In an inverted magnetron vacuum gauge, a central electrode at about 3 kV draws the discharge inside an earthed cathode tube of 22.8 mm bore. Distances run along the axis from the earthed header's inner face: a 1.5 mm support pin ends at 6 mm, a cathode plate with a 6 mm hole lies between 13.2 and 13.7 mm, the magnet's poles span 7.5 to 45.5 mm, and a second plate closes the cell at 59.8 mm. The electrode hangs from that pin alone, in any position, in process gas from 1e-9 mbar to 6 bar absolute at 5 to 60 °C, with no plastic or zinc allowed; make 5,000 a year, and leave no pocket that could release trapped gas slowly.

The discharge needs a smooth electrode on the axis for the whole length of the magnetic field. This rod is 45 mm long. It starts 1 mm from the header and ends at 46 mm, just past the far pole, with 13.8 mm left to the closing plate.

At 2.5 mm diameter it passes the plate's 6 mm hole with 1.75 mm all round. It is also thick enough for a socket: a 1.55 mm hole, 5 mm deep, takes the support pin and leaves a wall of 0.47 mm for the weld. The rod weighs only about 1.7 g, so the pin carries little when the gauge lies on its side.

A blind socket would hold gas behind the pin and spoil the lowest readings. A 1 mm cross hole at the socket's floor vents it on both sides.

304 stainless serves bare in the gas and welds readily. The rod is cut from straight wire and drilled. Chamfers of 0.3 mm remove the sharp end edges, where the electric field would concentrate.

CAD program (OpenSCAD, mm):

```openscad
// Anode rod. z = 0 is its free end, 46 mm from the header's inner face; z runs towards the header, and the socket opens at z = 45.

$fn = 96;

BREAK = 0.3;
FUSE_GAP = 0.05;
ANODE_D = 2.5;
ANODE_L = 45;
ANODE_SOCKET = 5;
ANODE_STEM_D = 1.5;
VENT_D = 1;
eps = 0.01;

module rod() {
    r = ANODE_D / 2;
    rotate_extrude()
        polygon([
            [0, 0],
            [r - BREAK, 0],
            [r, BREAK],
            [r, ANODE_L - BREAK],
            [r - BREAK, ANODE_L],
            [0, ANODE_L]
        ]);
}

module anode() {
    difference() {
        rod();
        translate([0, 0, ANODE_L - ANODE_SOCKET])
            cylinder(d = ANODE_STEM_D + FUSE_GAP, h = ANODE_SOCKET + eps);
        translate([0, 0, ANODE_L - ANODE_SOCKET])  // vents the socket
            rotate([0, 90, 0])
                cylinder(d = VENT_D, h = ANODE_D + 2, center = true);
    }
}

anode();
```
